New valve bars for diving cylinders travel loose in a carton. Each end needs a cover that the customer pulls off by hand and throws away.
- Measured outward from the face of a lock nut (22 mm across flats), the end has an M16 x 1 thread for 19 mm, then a plain 13 mm tip that finishes at 43 mm.
- Two greased O-rings stand out to 14 mm diameter on the tip, at 32 and 37.5 mm. Nothing should press on them in storage.
- The cover must reach the nut, stay on when shaken, and fit left-hand and right-hand threads alike.
- It must cushion a knock on the tip without marking satin chrome.
- 10,000 a year, at very low cost.

A soft push-on cup fits either hand of thread, so one injection mould in TPE covers both ends. The mouth is 15.7 mm, which stretches 0.3 mm over the 16 mm thread. Half a degree of draft narrows the bore to about 15.4 mm at the thread's far end, so the grip tightens as the cap goes on. At the O-rings the bore is still about 15.1 mm and clears their 14 mm.

The cavity is 43.3 mm deep, so the mouth reaches the nut with 0.3 mm to spare over the tip. A 2.2 mm floor takes the knocks. The outside has the same draft as the bore, which keeps the side wall at 2.55 mm all the way and lets it cool evenly. The closed end is rounded by 2 mm, and a small chamfer at the mouth starts it over the thread.

The model, in OpenSCAD:

```openscad
/*
Shipping cap.
*/

$fn = 96;

EDGE = 0.4;
CAP_D = 20.8;
CAP_LENGTH = 45.5;
CAP_ROUND = 2;
CAP_DRAFT = 0.5;
CAP_BORE = 15.7;  // stretched over the thread
CAP_FLOOR = 2.2;

depth = CAP_LENGTH - CAP_FLOOR;

// Arc between a drafted wall of diameter d at z = 0 and the flat end at z = h,
// from angle a1 to angle a2
function corner(d, h, r, a1, a2, steps = $fn / 4) =
    let (
        z = h - r,
        x = d / 2 - z * tan(CAP_DRAFT) - r / cos(CAP_DRAFT)
    )
    [for (i = [0:steps])
        let (a = a1 + (a2 - a1) * i / steps)
        [x + r * cos(a), z + r * sin(a)]];

module cap() {
    rotate_extrude()
        polygon(concat(
            corner(CAP_BORE, depth, EDGE, CAP_DRAFT, 90),  // inside corner at the floor
            [[0, depth], [0, CAP_LENGTH]],
            corner(CAP_D, CAP_LENGTH, CAP_ROUND, 90, CAP_DRAFT),
            [
                [CAP_D / 2, 0],
                // mouth of the bore
                [CAP_BORE / 2 + EDGE, 0],
                [CAP_BORE / 2 - EDGE * sin(CAP_DRAFT), EDGE * cos(CAP_DRAFT)]
            ]
        ));
}

cap();
```
